Each joint of a camera gimbal is a small direct-drive motor, and this is its turning half. There are three joints per gimbal and 300 gimbals a year.

Heights are from the outer face, where the driven arm or camera is screwed on with four M2.5 screws on a 22 mm circle, each entering 3 mm. On the axis sits a steel shaft with an 8.03 mm press seat. A magnet ring, 35.95 mm outside and 6 mm high, must be centred at a height of 8, level with the fixed coils. The coils start at 4.3 and stay within a 14 mm radius. The fixed housing, 40 mm across, has its face at 15.5. From it a 2.5 mm stop pin reaches down to 11.5, at a radius of 16.4; something here must strike it, to keep the joint short of a full turn.

Peak torque is 0.06 N m. A jolt may put 27 N sideways, 70 mm outside the face. The magnets must run true to the shaft.

Magnets and shaft must share one axis, so this is a turned cup: shaft bore, magnet seat and rim are cut in one chucking from 6061 bar.

It is 40 mm across, like the housing, and 14.5 mm high, which leaves a 1 mm gap to it. The 3.5 mm floor gives the M2.5 screws their 3 mm of thread and still clears the coils by 0.8 mm. The jolt is 27 N x 70 mm = 1.9 N m, about 60 N on each of the screws under tension.

The 36 mm bore has a step at a height of 5. The ring drops in against it and is centred at 8 without a gauge. The rim left outside the ring is 2 mm thick.

The shaft bore is 8 mm, for a press of 0.03 mm. An M2 thread through the rim, at 12.3, takes a set screw. It lies above the magnets, and its tip reaches in to a radius of 16, where it meets the pin.

The part in CadQuery (millimetres):

```python
"""Joint bell."""

import cadquery as cq

JOINT_D = 40
BELL_H = 14.5
BELL_FLOOR, BELL_BORE, BELL_STEP_D, BELL_SCREWS = 3.5, 36, 34, 22
TUBE_SHOULDER = 10.5
JOINT_STATOR_H, JOINT_ROTOR_H = 5, 6
BELL_STEP = TUBE_SHOULDER - (JOINT_STATOR_H + JOINT_ROTOR_H) / 2       # it seats the magnet ring level with the stator
STOP_Z = 12.3
SHAFT_SEAT_D = 8


def bell_section():
    """The half section of a turned piece, as (radius, z)."""
    bore, seat = BELL_BORE / 2, SHAFT_SEAT_D / 2
    return [(seat, BELL_FLOOR), (seat, 0), (JOINT_D / 2 - 0.4, 0), (JOINT_D / 2, 0.4), (JOINT_D / 2, BELL_H), (bore + 0.3, BELL_H), (bore, BELL_H - 0.3),
            (bore, BELL_STEP), (BELL_STEP_D / 2, BELL_STEP), (BELL_STEP_D / 2, BELL_FLOOR)]


bell = cq.Workplane("XZ").polyline(bell_section()).close().revolve(360, (0, 0, 0), (0, 1, 0))
screws = cq.Workplane("XY").polarArray(BELL_SCREWS / 2, 45, 360, 4).circle(2.5 / 2).extrude(BELL_FLOOR)
stop = cq.Workplane("YZ", origin=(-JOINT_D / 2, 0, STOP_Z)).circle(2 / 2).extrude(3)

result = bell.cut(screws).cut(stop)
```
